- Job: guide the carriage of a small straw cutter and let a motor rod inside the guide drive it.
- Datum: lower face of the mounting block, with distances measured down the axis.
- Block: reamed 10 mm hole, free for the first 6 mm above the datum.
- Carriage: 12.05 mm bore, 32 mm long, beginning 2 mm below the datum at home. It travels 25 mm.
- Drive: a 3.5 mm rod on the axis carries a 5 mm cross pin, 9 mm below the datum at home. The pin passes through both sides of the carriage, which must not turn.
- Load: the motor gives up to 25 N. Allow for all of it sideways at the free end if the carriage jams.
- Dry running, with saline vapour and occasional disinfectant.
- 1,000 a year.

Because the rod runs inside the guide, the shaft becomes a slotted tube. It is turned from 303 stainless steel, which machines well, and then the slot is milled. But the sulphur that eases the cutting also lets chlorides pit the steel, and saline vapour would roughen the face that the carriage runs on dry. Before it is made, the steel must change to 316, at the same sizes.

The outside is 11.96 mm, giving 0.09 mm clearance in the carriage. A 56 mm length keeps 29 mm of the carriage supported at full travel. The 6 mm bore clears the rod by 1.25 mm all round.

The slot passes through both walls. It is 5.1 mm wide, so the pin also stops the carriage from turning, and 30.1 mm long, which gives the pin 25.1 mm of movement.

The slot is the weak section. With 25 N at the end and a lever of 49.5 mm, the remaining modulus of about 60 mm³ sees some 20 MPa.

A 5 mm long, 10.04 mm spigot presses into the block, and the shoulder beside it sets the depth.

CAD program (FreeCAD, mm):

```python
"""Sealer shaft."""

import FreeCAD as App
import Part
from FreeCAD import Vector

SEALER_STROKE = 25
CROSS_PIN_Z = 9
SEALER_SLOT = 5.1


def turned(points):
    """A solid of revolution about z through points (radius, z)."""
    corners = [Vector(r, 0, z) for r, z in points]
    face = Part.Face(Part.makePolygon(corners + corners[:1]))
    return face.revolve(Vector(0, 0, 0), Vector(0, 0, 1), 360)


shaft = turned([(3, -5), (4.52, -5), (5.02, -4.5), (5.02, 0), (5.98, 0), (5.98, 55.5), (5.48, 56), (3, 56)])

r = SEALER_SLOT / 2
low = CROSS_PIN_Z
high = CROSS_PIN_Z + SEALER_STROKE
slot = Part.Wire([
    Part.LineSegment(Vector(-7, r, low), Vector(-7, r, high)).toShape(),
    Part.Arc(Vector(-7, r, high), Vector(-7, 0, high + r), Vector(-7, -r, high)).toShape(),
    Part.LineSegment(Vector(-7, -r, high), Vector(-7, -r, low)).toShape(),
    Part.Arc(Vector(-7, -r, low), Vector(-7, 0, low - r), Vector(-7, r, low)).toShape(),
])
shaft = shaft.cut(Part.Face(slot).extrude(Vector(14, 0, 0)))

result = shaft
Part.show(result)
```
